- Cross-piece of a camera gimbal's yoke, between the roll motor and the two arms that hold the camera cradle.
- Datum: roll axis (x forward, y sideways); the tilt axis crosses it at x = 91.
- Roll flange: flat seat 44 across at x = −53, with lips 28.1 apart above and below, and M4 threads at y = ±17. The bar must shift 4.5 mm either way along y to balance the camera.
- Arms: 28 high. Their lapped faces lie at y = ±115.5, from x = −6 to 16. Each has M3 clearance holes at x = 8, z = ±8, and 3 mm dowel holes at x = 1, z = ±10.
- The cradle's tubes swing back to x = −1 at up to 101 from the roll axis. The cradle can be set 55 lower on them; the wing screw (M3 × 16) of its right-hand clamp then swings back to x = −5.9 at 105.8 with its wings along the tube, and reaches out to 114.5 with them across it.
- Load: 1.5 kg near the tilt axis, up to 7 g in landing.
- One per gimbal, 40 a year.

Balance comes from sliding the whole bar. It is 28 mm high to run between the flange's lips, and two slots of 14 × 4.4 mm let it shift nearly 5 mm either way before the M4 screws are tightened.

In plan it is 10 mm thick, straight across the back and splayed 24° toward the arms. The splayed part passes the swinging tubes with about 6 mm to spare. It can't safely pass a wing screw in the cradle's right-hand clamp: with the cradle at its lowest the gap is only 0.2 mm, and wings left across the tube run 4.5 mm into the bar. Clearing them here would leave less than 1 mm of the lap, so the cradle's designer is asked to fit an M3 × 16 button-head screw with a nylon patch in that clamp, and the bar is drawn for it. The clamp's ear, at 107.5 from the roll axis, then reaches out furthest and passes with 2 mm to spare. The price is a 2 mm hex key to set the cradle's height on that side. At each end a lap 5.5 mm thick takes two tapped M3 holes and two pressed dowels, so the arms return to the same place after service.

Channels 6.5 wide and 22 deep, cut from below, save about 80 g. The middle stays solid where the flange clamps it. The price is an open section, softer in twist than a solid one. Shallow grooves in the front face leave the channel wall 0.95 mm thick there, so that face must not be clamped.

It is milled from solid 6061 and anodised.

The model, in OpenSCAD:

```openscad
// Yoke bar. The roll axis is x.

$fn = 96;
eps = 0.01;

CLEAR = 4.4;  // M4 clearance
PRESS = 0.02;
YOKE_X = -53;
YOKE_T = 10;
YOKE_H = 28;
YOKE_BACK_Y = 96;
YOKE_Y = 110;
YOKE_SPLAY = 24;
YOKE_END_X = 16;
YOKE_CORNER = 15;
LAP_T = 5.5;
LAP_X = -6;
LAP_SCREW_X = 8;
LAP_SCREW_Z = 8;
LAP_PIN = [3, 10];  // two dowels set each arm to the bar
LAP_PIN_X = 1;
LAP_PIN_Z = 10;
YOKE_SCREW_Y = 17;
YOKE_SLOT = 14;
YOKE_GROOVE = [58, 9, 0.8];  // length, width, depth
YOKE_GROOVE_Y = 56;
YOKE_CHANNEL_W = 6.5;
YOKE_CHANNEL_DEPTH = 22;
YOKE_CHANNEL_Y = 31;

// One side of the yoke's plan, inset from its outer face: the back corner, and where the splay reaches y or x.
function back_corner(inset) =
    [YOKE_X + inset, YOKE_BACK_Y - inset * (1 - sin(YOKE_SPLAY)) / cos(YOKE_SPLAY)];
function splay_at_y(inset, y) =
    let (c = back_corner(inset)) [c[0] + (y - c[1]) / tan(YOKE_SPLAY), y];
function splay_at_x(inset, x) =
    let (c = back_corner(inset)) [x, c[1] + (x - c[0]) * tan(YOKE_SPLAY)];

// The arc of radius r that rounds corner p on the way from a to b.
function arc(a, p, b, r) =
    let (
        d = (p - a) / norm(p - a),
        e = (b - p) / norm(b - p),
        turn = atan2(cross(d, e), d * e),
        side = sign(turn),
        centre = p - d * r * tan(abs(turn) / 2) + side * r * [-d[1], d[0]],
        heading = atan2(d[1], d[0]),
        n = ceil($fn * abs(turn) / 360)
    )
    [for (i = [0:n]) let (h = heading + turn * i / n) centre + side * r * [sin(h), -cos(h)]];

// Corners are [point, radius]; a radius of 0 stays sharp.
function rounded(corners) =
    let (n = len(corners))
    [for (i = [0:n - 1])
        let (p = corners[i][0], r = corners[i][1])
        each (r == 0 ? [p] : arc(corners[(i + n - 1) % n][0], p, corners[(i + 1) % n][0], r))];

module plan() {
    side = [
        [back_corner(0), YOKE_CORNER],
        [splay_at_y(0, YOKE_Y + LAP_T), YOKE_CORNER],
        [[YOKE_END_X, YOKE_Y + LAP_T], 0],
        [[YOKE_END_X, YOKE_Y], 0],
        [splay_at_y(YOKE_T, YOKE_Y), YOKE_CORNER],
        [back_corner(YOKE_T), YOKE_CORNER - YOKE_T]
    ];
    polygon(rounded([
        for (c = side) [[c[0][0], -c[0][1]], c[1]],
        for (i = [len(side) - 1:-1:0]) side[i]
    ]));
}

module channel() {
    corner = back_corner(YOKE_T / 2);
    way = rounded([
        [[corner[0], YOKE_CHANNEL_Y], 0],
        [corner, YOKE_CORNER - YOKE_T / 2],
        [splay_at_x(YOKE_T / 2, 2 * LAP_X), 0]
    ]);
    for (i = [0:len(way) - 2])
        hull()
            for (p = [way[i], way[i + 1]])
                translate(p) circle(d = YOKE_CHANNEL_W);
}

// A slot along y, cut from x towards +x.
module slot(x, y, length, width, depth) {
    translate([x, y, 0])
        rotate([90, 0, 90])
            linear_extrude(depth)
                hull()
                    for (s = [1, -1])
                        translate([s * (length - width) / 2, 0]) circle(d = width);
}

// A hole into the outer face of the arm.
module hole(x, z, d, depth) {
    translate([x, YOKE_Y + LAP_T + eps, z])
        rotate([90, 0, 0])
            cylinder(d = d, h = depth + 2 * eps);
}

difference() {
    translate([0, 0, -YOKE_H / 2])
        linear_extrude(YOKE_H) plan();

    for (m = [0, 1]) mirror([0, m, 0]) {
        // channels in the underside
        translate([0, 0, -YOKE_H / 2 - eps])
            linear_extrude(YOKE_CHANNEL_DEPTH + eps) channel();

        slot(YOKE_X + YOKE_T - YOKE_GROOVE[2], YOKE_GROOVE_Y,
             YOKE_GROOVE[0], YOKE_GROOVE[1], YOKE_GROOVE[2] + eps);

        // slots to balance the roll axis
        slot(YOKE_X - eps, YOKE_SCREW_Y, YOKE_SLOT, CLEAR, YOKE_T + 2 * eps);

        for (s = [1, -1]) {
            hole(LAP_SCREW_X, s * LAP_SCREW_Z, 3, LAP_T);
            hole(LAP_PIN_X, s * LAP_PIN_Z, LAP_PIN[0] - PRESS, YOKE_T);
        }
    }
}
```
